This floor plate of a warehouse robot, underside 30 mm up, ties two rocker pivots to frame, drives and battery. From the drive axle's middle, y rearward, it meets pivot blocks (x ±168 to ±246, y −143 to −53); 8 mm caster walls cornered at (±154, 151), tabbed 40 to 80 mm along both legs; 14 mm pillars (±190, −156 and 66); M6 screws (±172, 120), (±133, 302), (±270, 100), (±103, 356 and 378); 5 mm dowels (±103, 367); M4 screws on 102 x 60 around (±92, −133), and at (26, −130), (−26, −90), (±196 and ±248, 135); M6 from below (±164, −292, −232, −172), (±56 and ±96, −276); and M5 into its rear edge (±135, 343). The rockers' carriers, from x ±248 outward, dip below its top between y −59 and 54; the side covers, with their inner faces at x ±363, rest on it behind the wheels; and the tail's beam starts at y = 389, 38 mm up. At its height the front casters sweep 69 mm round (±268, −230) and the rear ones 82 mm round (±255, 252), and the bumper's skirt, 38 mm up, is pushed back to y = −323 in the middle and −315 at x ±182. The pivots bend it with 380 N m at worst, 200 x 50 wheels turn at x ±324, and 200 are needed yearly.

Bending between the pivots sets the thickness. Over a strip as long as the pivot block, 90 mm less one 4 mm hole, 12 mm of S235 sees 380,000/(86 x 24) = 184 N/mm². At 8 mm it would yield.

Twelve millimetres also gives full threads for M6 without nuts, and room for M5 threads in the rear edge with 3.5 mm of steel on each side. The screws from below are countersunk, so nothing hangs under the plate. The M4 and M6 threads take their screws from above, so they are chamfered on top as well as underneath, 5 mm wide on M4 and 7 mm on M6: with the lower chamfer alone, the screws would have no lead-in where they enter.

The outline is laser-cut. It stays 5 mm inside the tyres, passes behind them from y = 92, and narrows to 328 mm along the caster walls. A tongue behind carries the screws at y = 356 and 378. Notches in its edge take the walls' tabs with 0.2 mm of play, so the walls locate themselves for welding. The dowel holes are 5.02 mm, a sliding fit, and are reamed together with the mating part.

CAD program (CadQuery, mm):

```python
"""Base plate. x and y count from the drive axle's middle; z = 0 is the plate's underside, and z is up."""

from math import radians, tan
import cadquery as cq

FLANK = 365
TAIL = 345
SKIN = 2                        # cover sheet, and its inner bend radius
EDGE_BREAK = 0.3                # on the outline: brushed on both faces before coating
Z_BASE, BASE_T, BASE_FRONT = 30, 12, -308
Z_FLOOR = Z_BASE + BASE_T
WALL_AT = (154, 151)
WALL_T = 8
TAB_AT = 40
TAB_L = 40
TAB_PLAY = 0.2
CASTER = dict(d=80, height=125, trail=30, plate=(135, 110), holes=(105, 80))
PAD_T = 10
Z_PAD = CASTER["height"] + PAD_T
FRAME_BACK = TAIL - SKIN
PILLARS, PILLAR_D, Z_PILLAR = [(s * 190, y) for y in (-156, 66) for s in (1, -1)], 14, 175
DOOR_SCREW_X = 135
TAIL_Y = (313, 386)
TAIL_T = 3
TAIL_FOOT = 115
TAIL_SCREWS = [(s * 103, y) for y in (356, 378) for s in (1, -1)]
TAIL_DOWELS = [(s * 103, 367) for s in (1, -1)]
DOWEL_SLIP = 5.02
WHEEL_W = 50
WHEEL_X = 324
CARRIER_X = 248
PIVOT_Y = -115
PIVOT_BLOCK, BLOCK_NOSE = (90, 55, 76), 28      # along y, z and between the spot faces; from the bore to its front
BUFFER_AT = (270, 100)
BUFFER_SEAT = 16
TRACK_X = 164
TRACK_Y = -312
TRACK_SCREWS = (20, 80, 140)
BUMPER_X = 76
GUIDE = (60, 50, 30)
GUIDE_Y = -301
GUIDE_SCREW_X = 20
TRAY_SCREW = (172, 120)
STOP_SCREW = (133, 302)
DRIVE_AT, DRIVE_HOLES = (92, -133), (102, 60)
RESISTOR_Y, RESISTOR_HOLES = -100, [(26, -30), (-26, 10)]
PLATE_T = 3
Z_PLATE = Z_PILLAR + PLATE_T
UNITS = {"Converter": (Z_PLATE, [(150, -10)]), "Inertial sensor": (Z_PLATE, [(-150, -132)]), "Contactor": (Z_FLOOR, [(-222, 121), (222, 121)]),
         "Computer": (Z_PAD, [(-240, 245)]), "Power block": (Z_PAD, [(240, 225)]), "Fuse holder": (Z_PAD, [(313, 250)])}
UNIT_HOLES = {"Converter": [(0, -45), (0, 45)], "Inertial sensor": [(0, -26), (0, 26)], "Contactor": [(-26, 14), (26, 14)],
              "Computer": [(x, y) for x in (-46, 46) for y in (-20, 20)], "Power block": [(-46, 0), (46, 0)], "Fuse holder": [(-26, 0), (26, 0)]}
PITCH = {3: 0.5, 4: 0.7, 5: 0.8, 6: 1, 8: 1.25, 10: 1.5, 12: 1.75}
CLEAR = {3: 3.4, 4: 4.5, 5: 5.5, 6: 6.6, 8: 9, 10: 11}
SUNK = 13.5                     # countersink for ISO 10642 M6
LEAD_IN = 0.5
SIDES = (1, -1)
CORNERS = [(1, 1), (-1, 1), (1, -1), (-1, -1)]


def tapped(d, depth):
    """A blind thread along -y, drilled three pitches deeper, with a 118 degree point."""
    r, drill = d / 2, round(d - PITCH[d], 1) / 2
    end = depth + 3 * PITCH[d]
    profile = [(0, 0), (r, 0), (r, -depth), (drill, -depth), (drill, -end), (0, -end - drill / tan(radians(59)))]
    return cq.Workplane("XY").polyline(profile).close().revolve(360, (0, 0), (0, 1))


def threaded(d, t):
    """A through thread along z, with a lead-in at both ends."""
    r = d / 2
    profile = [(0, 0), (r + LEAD_IN, 0), (r, LEAD_IN), (r, t - LEAD_IN), (r + LEAD_IN, t), (0, t)]
    return cq.Workplane("XZ").polyline(profile).close().revolve(360, (0, 0), (0, 1))


def grid(w, h):
    return [(sx * w / 2, sy * h / 2) for sx, sy in CORNERS]


def pair(x, *rest):
    return [(x, *rest), (-x, *rest)]


def outline(points, t):
    """A polygonal sheet; a third number rounds that corner."""
    sheet = cq.Workplane("XY").polyline([p[:2] for p in points]).close().extrude(t)
    for x, y, radius in [p for p in points if len(p) == 3]:
        sheet = sheet.edges(cq.selectors.NearestToPointSelector((x, y, t / 2))).fillet(radius)
    return sheet


def both_halves(points):
    """The right half of an outline, and its mirror image."""
    return [*points, *[(-p[0], *p[1:]) for p in reversed(points)]]


def unit_screws(z):
    """Where the screws of the units that stand at this height go."""
    return [(x + u, y + v) for name, (at, places) in UNITS.items() if at == z for x, y in places for u, v in UNIT_HOLES[name]]


BUFFERS = pair(*BUFFER_AT)
RESISTOR_SCREWS = [(x, RESISTOR_Y + y) for x, y in RESISTOR_HOLES]
BASE_THREADS = {
    4: [(s * DRIVE_AT[0] + x, DRIVE_AT[1] + y) for s in SIDES for x, y in grid(*DRIVE_HOLES)] + RESISTOR_SCREWS + unit_screws(Z_FLOOR),
    6: pair(*TRAY_SCREW) + pair(*STOP_SCREW) + BUFFERS + TAIL_SCREWS}
GUIDE_SCREWS = pair(GUIDE_SCREW_X, GUIDE[1] / 2)
GUIDE_FEET = [(s * BUMPER_X + x, GUIDE_Y + y) for s in SIDES for x, y in GUIDE_SCREWS]
TRACK_FEET = [(s * TRACK_X, TRACK_Y + y) for s in SIDES for y in TRACK_SCREWS]
EDGE_THREADS, EDGE_DEPTH = pair(DOOR_SCREW_X, FRAME_BACK, BASE_T / 2), 12
PILLAR_HOLE = PILLAR_D + 0.4


def tab_notches(x, y, near, far, t):
    """For the two tabs of a caster wall whose corner lies at (x, y); near and far count from its outer face."""
    start, end = TAB_AT - TAB_PLAY, TAB_AT + TAB_L + TAB_PLAY
    along, across = (start + end) / 2, (near + far) / 2
    return (
        cq.Workplane("XY")
        .moveTo(x + along, y + across).rect(end - start, far - near)
        .moveTo(x + across, y + along).rect(far - near, end - start)
        .extrude(t)
    )


spine, arm, tip, tongue = WALL_AT[0] + WALL_T + 2, WALL_AT[1] + WALL_T + 2, FLANK - SKIN - 0.5, TAIL_FOOT + 1
wheel_x, wheel_y, hub_x, gusset = WHEEL_X - WHEEL_W / 2 - 5, 92, CARRIER_X - 2, 50
nose, wing, waist, rear = TRACK_X + 18, PIVOT_Y - BLOCK_NOSE - 7, PIVOT_Y - BLOCK_NOSE + PIVOT_BLOCK[0] + 4, BUFFER_AT[1] - 2 * BUFFER_SEAT
half = [(nose, BASE_FRONT, 6), (nose, wing - gusset, 10), (nose + gusset, wing, 10), (hub_x, wing, 2), (hub_x, waist, 2), (hub_x - 10, waist, 6), (hub_x - 10, rear, 6),
        (wheel_x, rear, 6), (wheel_x, wheel_y, 8), (tip, wheel_y, 2), (tip, arm, 2), (spine, arm, 12), (spine, FRAME_BACK, 2),
        (tongue, FRAME_BACK), (tongue, TAIL_Y[1] + TAIL_T - 1, 6)]

notches = tab_notches(*WALL_AT, -TAB_PLAY, 2 * WALL_T, BASE_T)
plate = outline(both_halves(half), BASE_T).cut(notches).cut(notches.mirror("YZ"))
plate = plate.faces("|Z").edges().chamfer(EDGE_BREAK)

plate = (
    plate.copyWorkplane(cq.Workplane("XY", origin=(0, 0, BASE_T)))
    .pushPoints(PILLARS).hole(PILLAR_HOLE)
    .pushPoints(TAIL_DOWELS).hole(DOWEL_SLIP)
)

for size, points in BASE_THREADS.items():
    thread = threaded(size, BASE_T).val()
    plate = plate.cut(cq.Workplane("XY").pushPoints(points).eachpoint(lambda loc: thread.moved(loc)))

# countersunk from below, where y runs the other way
underside = cq.Workplane(cq.Plane(origin=(0, 0, 0), xDir=(1, 0, 0), normal=(0, 0, -1)))
plate = (
    plate.copyWorkplane(underside)
    .pushPoints([(x, -y) for x, y in GUIDE_FEET + TRACK_FEET])
    .cskHole(CLEAR[6], SUNK, 90)
)

for point in EDGE_THREADS:
    plate = plate.cut(tapped(5, EDGE_DEPTH).translate(point))

result = plate
```
